Operators run a dispensing robot from this panel, which closes the front of its 440 mm wide base, gets glue on it and is wiped with alcohol; 300 are needed a year. It holds a screen with a 115 x 86 mm view, a body 95 mm high and M3 fixings 146 x 70 mm apart, a stop and a start button for 22 mm holes, 47 and 52 mm deep, and a 16 mm switch 30 mm deep, which carries the 110 or 230 V mains, so the panel must be earthed. From the middle of the deck's top front edge (y rearward, z up), the deck has M4 threads at x ±60 and ±180, y 5.5; the 15 mm bed has its underside at z −103 and its front at y −75.5, is notched back to y 5 from x −193 to −72, and passes M4 screws down at x ±80 and ±160, y 22, while feet under it begin at y 35.

One sheet can run from the deck, down the front and under the bed, so there is no seam across the front. It is 1.5 mm stainless 304, laser cut with three bends; alcohol does not harm it and there is no paint to chip.

The main face slopes at 48 degrees, so that it can be read and pressed from above. It is about 114 mm long, enough for the 95 mm screen body.

The two buttons with deep contact blocks are at x −172 and −95, over the notch in the bed. The switch is at the far right, and the screen lies between.

For the earth wire an M4 x 10 stainless stud must be welded to the back of the main face, at x 150 and 40 mm down the slope from its top edge. It needs no hole, and the program doesn't draw it.

A short flange takes four screws into the deck. The return under the bed has four 5.4 mm holes for clinch nuts, so the screws come from above. It ends 4 mm ahead of the feet. The screen hangs on four M3 clinch studs, pressed into 3 mm holes from the front. The nuts and studs must be the hardened kind, since plain steel ones don't bite into stainless sheet.

CAD program (FreeCAD, mm):

```python
"""Front panel. The middle of the deck's top front edge is at (0, -10, 125) here."""

import math
import FreeCAD as App
import Part
from FreeCAD import Vector

CLEARANCE = {3: 3.4, 4: 4.5, 5: 5.5, 6: 6.6, 8: 9}  # ISO 273 medium
CLINCH_HOLE = {3: 4.2, 4: 5.4}
SHEET, SHEET_R = 1.5, 1.5
BASE_W = 440
DECK_Z = 125
BED_Z = 22
SLOPE, LIP_TOP, CREST_Y, FLANGE_REAR = 48, 42, -12.5, 2
CREST_Z = DECK_Z + SHEET
LIP_Y = CREST_Y - (CREST_Z - LIP_TOP) / math.tan(math.radians(SLOPE))
CONSOLE = App.Placement(Vector(0, CREST_Y, CREST_Z), App.Rotation(Vector(1, 0, 0), SLOPE))  # on the sloped face: y runs up the slope
FLANGE_SCREW_XS, FLANGE_SCREW_Y = (-180, -60, 60, 180), -4.5
RETURN_REAR, RETURN_SCREW_XS, RETURN_SCREW_Y = 21, (-160, -80, 80, 160), 12  # the panel runs on under the bed
SCREEN_AT = (58, -57.5)
SCREEN_VIEW = (115, 86)
SCREEN_STUDS = (146, 70)
STOP_AT, START_AT, POWER_AT = (-172, -67), (-95, -67), (172, -67)
BUTTON_HOLE, POWER_HOLE = 22.3, 16.2  # IEC 60947-5-1, D22 and D16
BOTH = (-1, 1)


def corners(size, at=(0, 0)):
    """The four corners of a rectangle."""
    return [(at[0] + a * size[0] / 2, at[1] + b * size[1] / 2) for a in BOTH for b in BOTH]


def drilled(d, depth, x, y, z=0):
    """The tool for a hole that goes down from the point."""
    return Part.makeCylinder(d / 2, depth, Vector(x, y, z - depth))


def rounded_path(points, radius):
    """Lines through the points, with an arc at each bend."""
    path = []
    start = points[0]
    for a, p, b in zip(points, points[1:], points[2:]):
        u, v = (a - p).normalize(), (b - p).normalize()
        half = u.getAngle(v) / 2
        reach = radius / math.tan(half)
        middle = p + (u + v).normalize() * (radius / math.sin(half) - radius)
        path.append(Part.LineSegment(start, p + u * reach))
        path.append(Part.Arc(p + u * reach, middle, p + v * reach))
        start = p + v * reach
    path.append(Part.LineSegment(start, points[-1]))
    return path


def strip_section(points, thickness=SHEET, radius=SHEET_R):
    """Bent sheet whose outer face runs anticlockwise through the points."""
    outer = [Vector(0, y, z) for y, z in points]
    inward = [Vector(1, 0, 0).cross((b - a).normalize()) for a, b in zip(outer, outer[1:])]
    inner = [p + (m + n) * (thickness / (1 + m.dot(n))) for p, m, n in zip(outer, inward[:1] + inward, inward + inward[-1:])]
    outline = rounded_path(outer, radius + thickness)
    outline.append(Part.LineSegment(outer[-1], inner[-1]))
    outline += rounded_path(inner[::-1], radius)
    outline.append(Part.LineSegment(inner[0], outer[0]))
    return Part.Face(Part.Wire([c.toShape() for c in outline]))


def profile(section, length):
    """Extrudes a section along x, about the origin."""
    return section.translated(Vector(-length / 2, 0, 0)).extrude(Vector(length, 0, 0))


RETURN_SCREWS = [(x, RETURN_SCREW_Y) for x in RETURN_SCREW_XS]

low = BED_Z - SHEET
panel = profile(strip_section([(FLANGE_REAR, CREST_Z), (CREST_Y, CREST_Z), (LIP_Y, LIP_TOP), (LIP_Y, low), (RETURN_REAR, low)]), BASE_W)
holes = [drilled(CLEARANCE[4], SHEET, x, FLANGE_SCREW_Y, CREST_Z) for x in FLANGE_SCREW_XS]
holes += [drilled(CLINCH_HOLE[4], SHEET, x, y, BED_Z) for x, y in RETURN_SCREWS]

view_w, view_h = SCREEN_VIEW[0] + 1, SCREEN_VIEW[1] + 1
window = Part.makeBox(view_w, view_h, SHEET, Vector(SCREEN_AT[0] - view_w / 2, SCREEN_AT[1] - view_h / 2, -SHEET))
window = window.makeFillet(1, [e for e in window.Edges if e.BoundBox.ZLength > SHEET / 2])
openings = [window]
openings += [drilled(3, SHEET, x, y) for x, y in corners(SCREEN_STUDS, SCREEN_AT)]
openings += [drilled(BUTTON_HOLE, SHEET, x, y) for x, y in (STOP_AT, START_AT)]
openings.append(drilled(POWER_HOLE, SHEET, *POWER_AT))
holes += [s.transformed(CONSOLE.toMatrix()) for s in openings]

result = panel.cut(holes)
Part.show(result)
```
